Four of these go into every belt tensioner, so 400,000 a year. Each keeps grit and spray out of a plain bush in the eye of the tensioner's strut.

Call the eye's face zero. The eye turns to and fro by up to 16° on a fixed steel pin, 15.96 mm across. Its bush ends level with the face, in a chamfered bore 18.8 mm wide at the mouth. From there the face is flat out to 23 mm diameter, where it starts to round off. A fixed face, at least 18 mm across, lies 3 mm above. The eye can float a little along the pin. Oil mist is about, and the temperature runs from −30 to +120 °C.

The seal should stand still on the pin and rub only on the eye. It is a ring of hydrogenated nitrile rubber, which stands the oil mist and the heat. Its 15.4 mm bore is stretched on the pin, so it grips without a groove.

The body is 24 mm across, reaches the full 3 mm only next to the pin, and stays 0.3 mm off the eye. Only a lip touches, near the outside, where it shuts out grit before it comes near the bush. The lip is 0.9 mm wide at its tip and stands 0.5 mm beyond the eye's face when free, so it keeps pressing when the eye floats. A groove inside it lets it bend instead of being crushed.

Compression moulding suits so small a ring. The mould parts at the upper rim, so flash stays away from the lip.

The part in FreeCAD (millimetres):

```python
"""Eye seal. Stretched on the tube; its outer lip presses on the eye's face, which is z = 0."""

import FreeCAD as App
import Part
from FreeCAD import Vector

EYE_T = 12
EYE_BUSH = (16, 18, EYE_T)  # ISO 3547 wrapped bush
TUBE_L = 18
EYE_SEAL_D, EYE_SEAL_H = 24, (TUBE_L - EYE_T) / 2
LIP_SQUEEZE = 0.5

bore, outside, top = EYE_BUSH[0] / 2 - 0.3, EYE_SEAL_D / 2, EYE_SEAL_H

profile = [
    (bore, 0.3),
    (outside - 3, 0.3),
    (outside - 2.5, 1),
    (outside - 1.6, 1),
    (outside - 1.1, -LIP_SQUEEZE),
    (outside - 0.2, -LIP_SQUEEZE),
    (outside, top - 0.3),
    (bore + 1.4, top - 0.3),
    (bore + 1, top),
    (bore, top),
]
points = [Vector(x, 0, z) for x, z in profile]
face = Part.Face(Part.makePolygon(points + points[:1]))
seal = face.revolve(Vector(0, 0, 0), Vector(0, 0, 1), 360)

circles = [e for e in seal.Edges if isinstance(e.Curve, Part.Circle)]
rim = max(circles, key=lambda e: e.Curve.Radius)
result = seal.makeFillet(0.5, [rim])

Part.show(result)
```
